On a lifter with twin front wheels, the outer wheel bolts to this piece at the end of a spacer.

What it has to suit:
- a spacer tube with a turned end of 60 mm diameter that passes through it and centres the wheel;
- a wheel disc 4 mm thick with five 13.5 mm holes on a 112 mm circle, held by M12 × 20 bolts on 2.5 mm washers;
- five M12 cap screws, heads 18 mm across, which hold the inner wheel 173 mm further in, on the same 112 mm circle. They must go in and out with a key past this piece once the outer wheel is off;
- the wheel's dish, 167 mm across inside.

It passes on 320 Nm of braking torque and up to 9 kN of wheel load, outdoors. Two per machine, 200 a year.

Both sets of screws share one circle, so I turn them 36° apart: five M12 threads for the outer wheel and, between them, five 20 mm holes that let the 18 mm heads through. Centres are then 34.6 mm apart, which leaves 18.6 mm of steel between a hole and a thread.

The plate is 12 mm thick because the thread is in it. Of a 20 mm bolt, 13.5 mm remains after washer and disc, so the whole thickness is used. The braking torque is 5.7 kN at the bolt circle, shared by five bolts.

At 152 mm the disc leaves 10 mm outside the wide holes and fits the dish. The 60.3 mm bore slips over the tube's end before welding. It is laser-cut S355, drilled and tapped in a jig.

The part in OpenSCAD (millimetres):

```openscad
// Spacer outer flange. The wide holes let the inner wheel's bolts and their key through.

$fn = 192;

CUT_PLAY = 0.3;
WHEEL_PCD = 112;  // hub face 5 x 112, M12
WHEEL_PILOT = 60;
SPACER_D = 152;
SPACER_T = 12;

module ring_of(count, d, start = 0) {
    for (k = [0 : count - 1])
        rotate(start + 360 * k / count)
            translate([d / 2, 0])
                children();
}

linear_extrude(height = SPACER_T)
    difference() {
        circle(d = SPACER_D);
        circle(d = WHEEL_PILOT + CUT_PLAY);
        ring_of(5, WHEEL_PCD, 90) circle(d = 20);
        ring_of(5, WHEEL_PCD, 270) circle(d = 12);
    }
```
